Two lithium cells keep a welding robot's encoders counting while it is unplugged. They hang under the steel lid of a connector box, and I need the piece that holds them there.

- Cells: 14.5 mm across and 50.5 long, in thin shrink sleeves. They lie side by side along x, with their axes at y = -15 and +15.
- Lid: M4 threads at y = -30, 0 and +30 on x = 0, each with a 13 mm spacer that your piece stands on.
- A 2.5 mm foam pad is glued to the lid under each cell. Squeeze it by about a third.
- What hangs under the lid goes in through a window that leaves x = ±36 and y = ±44.

The box stands still; the load is the cells' own 19 g each and some vibration. The piece must not be able to short a cell. We need 300 a year.

A flat plate can do all of this if the cells sink part of the way into it. I cut it by laser from 3 mm acetal sheet, which insulates and won't cut the shrink sleeves, and needs no mould.

Each cell gets a slot of 51 by 12 mm. The length leaves 0.5 mm for the cell, so the slot's ends also keep it from sliding. The width sets the height: a 14.5 mm cylinder on two edges 12 mm apart has its axis √(14.5² - 12²) / 2 = 4.1 mm from the plate's near face. That is 8.9 mm from the lid, so the cell's upper side stands 1.7 mm off it and presses the 2.5 mm pad by 0.8, a third.

The three 4.5 mm holes lie on the spacers, one between the cells and one outside each, so every cell is held from both sides. The plate measures 62.5 by 74 mm with 4 mm corners and passes the window.

The part in build123d (millimetres):

```python
"""Cell clamp."""

from build123d import *

CLEAR = {3: 3.4, 4: 4.5, 5: 5.5, 6: 6.6, 8: 9, 10: 11, 12: 13.5, 16: 18}
SHEET = 3
CELL = (14.5, 50.5)
CELL_PITCH = 30
CELL_SLOT = 12

with BuildPart() as clamp:
    with BuildSketch():
        RectangleRounded(CELL[1] + 12, 2 * CELL_PITCH + 14, 4)
        with GridLocations(0, CELL_PITCH, 1, 2):
            Rectangle(CELL[1] + 0.5, CELL_SLOT, mode=Mode.SUBTRACT)
        with GridLocations(0, CELL_PITCH, 1, 3):
            Circle(CLEAR[4] / 2, mode=Mode.SUBTRACT)
    extrude(amount=SHEET)

result = clamp.part
```
